Design the short piece of bicycle wheel rim that a real V-brake squeezes on a table-top practice rig. It stands on the top face of a 40 mm wide beam with an 8 mm nut slot along its middle, and the wheel's centre would lie 282 mm below that face. A cut length of 35-622 tyre hooks into it, and it must be 24 mm wide for the brake. Two pads, 11 mm high, press on its flanks with up to 260 N each, 27 mm above the beam and 19 mm ahead of the arc's middle. The beam is free for 140 mm each way from the middle. We build 60 rigs a year, for indoor use.

The tyre and pads need a true rim section, so I start from single-wall 6063 rim profile and roll it to the wheel's radius. The bead seat comes at 311 mm radius, with 0.6 mm hooks above it for the tyre. The flanks run from 305 to 317 mm radius, which covers nearly all of the pad's height.

With the centre 282 mm below the beam, the arc meets the beam about 110 mm either side of its middle. It ends 25.6° each way, and its feet are milled flat where they stand, then rise slightly to a 1 mm land at each tip.

Two holes of 5.5 mm, 107 mm apart, take M5 screws into the beam's slot. Their heads need a flat seat on the curved bed, so each has a 9 mm spot face. The screws pull the arch down elastically and must be drawn up by turn, not by torque.

The model, in build123d:

```python
"""Rim. Z = 0 is the beam's underside, so the top face on which the rim stands is at Z = 40; the arc's middle is at X = -163, and ahead is -X."""

import functools
import math
from build123d import *

BEAM = 40
M5_CLEAR, M5_HEAD_ROOM = 5.5, 9
WHEEL_X, WHEEL_Z = -163, -242
RIM_R, RIM_W, RIM_FLANK, RIM_WALL = 317, 24, 305, 2
RIM_SEAT, RIM_BED, RIM_INNER, RIM_HOOK = 311, 306, 302.5, 0.6  # a single-wall section with the 622 mm bead seat
RIM_ARC, RIM_HEEL = 25.6, 116  # degrees to each tip; from the middle to where each foot leaves the beam
RIM_TIP = 1  # the land at each tip
RIM_SCREW_X = 53.5
RIM_SCREW_Z = 58.3  # the spot faces in the bed


def polar(r, angle):
    return r * math.cos(math.radians(angle)), r * math.sin(math.radians(angle))


def off(point, r, angle):
    x, y = polar(r, angle)
    return point[0] + x, point[1] + y


def outline(points, plane=Plane.XZ):
    """A closed outline; a third number rounds that corner."""
    with BuildSketch(plane) as sketch:
        Polygon(*[p[:2] for p in points], align=None)
        for x, y, radius in (p for p in points if len(p) == 3):
            fillet(sketch.vertices().sort_by_distance((x, y, 0))[0], radius)
    return sketch.sketch


WHEEL_AXIS = Axis((WHEEL_X, 0, WHEEL_Z), (0, 1, 0))


def wheel_plane(angle):
    """A section of the wheel at that angle from the top: X across it, Y outward from the hub."""
    return Plane((WHEEL_X, 0, WHEEL_Z), (0, 1, 0), (math.cos(math.radians(angle)), 0, -math.sin(math.radians(angle))))


def both_sides(half):
    return half + [(-p[0], *p[1:]) for p in half[::-1]]


def rim_section():
    """Across the wheel, and outward from its hub."""
    flank, inside = RIM_W / 2, RIM_W / 2 - RIM_WALL
    return both_sides([
        (5, RIM_BED), (inside - 1.5, RIM_BED + 1.5), (inside - 1.5, RIM_SEAT), (inside, RIM_SEAT), (inside, RIM_R - 2), (inside - RIM_HOOK, RIM_R - 1.5),
        (inside - RIM_HOOK, RIM_R), (flank, RIM_R), (flank, RIM_FLANK), (5, RIM_INNER)])


def rim_foot(way):
    """The heel and the tip of one end, in the side view."""
    return (WHEEL_X + way * RIM_HEEL, BEAM), off((WHEEL_X, WHEEL_Z), RIM_R - RIM_TIP, 90 - way * RIM_ARC)


@functools.cache
def make_rim():
    """An arc of rim profile that stands on the beam on two milled feet."""
    with BuildPart() as rim:
        revolve(outline(rim_section(), wheel_plane(-RIM_ARC)), WHEEL_AXIS, 2 * RIM_ARC)
        for way in (-1, 1):
            heel, tip = [Vector(p) for p in rim_foot(way)]
            past = tip + (tip - heel)
            extrude(outline([(WHEEL_X, 0), (WHEEL_X, BEAM), (heel.X, heel.Y), (past.X, past.Y), (past.X, 0)]), RIM_W, both=True, mode=Mode.SUBTRACT)
        with Locations((WHEEL_X, 0, RIM_SCREW_Z + 5)), GridLocations(2 * RIM_SCREW_X, 0, 2, 1):
            CounterBoreHole(M5_CLEAR / 2, M5_HEAD_ROOM / 2, 5, 15)
    return rim.part


result = make_rim()
```
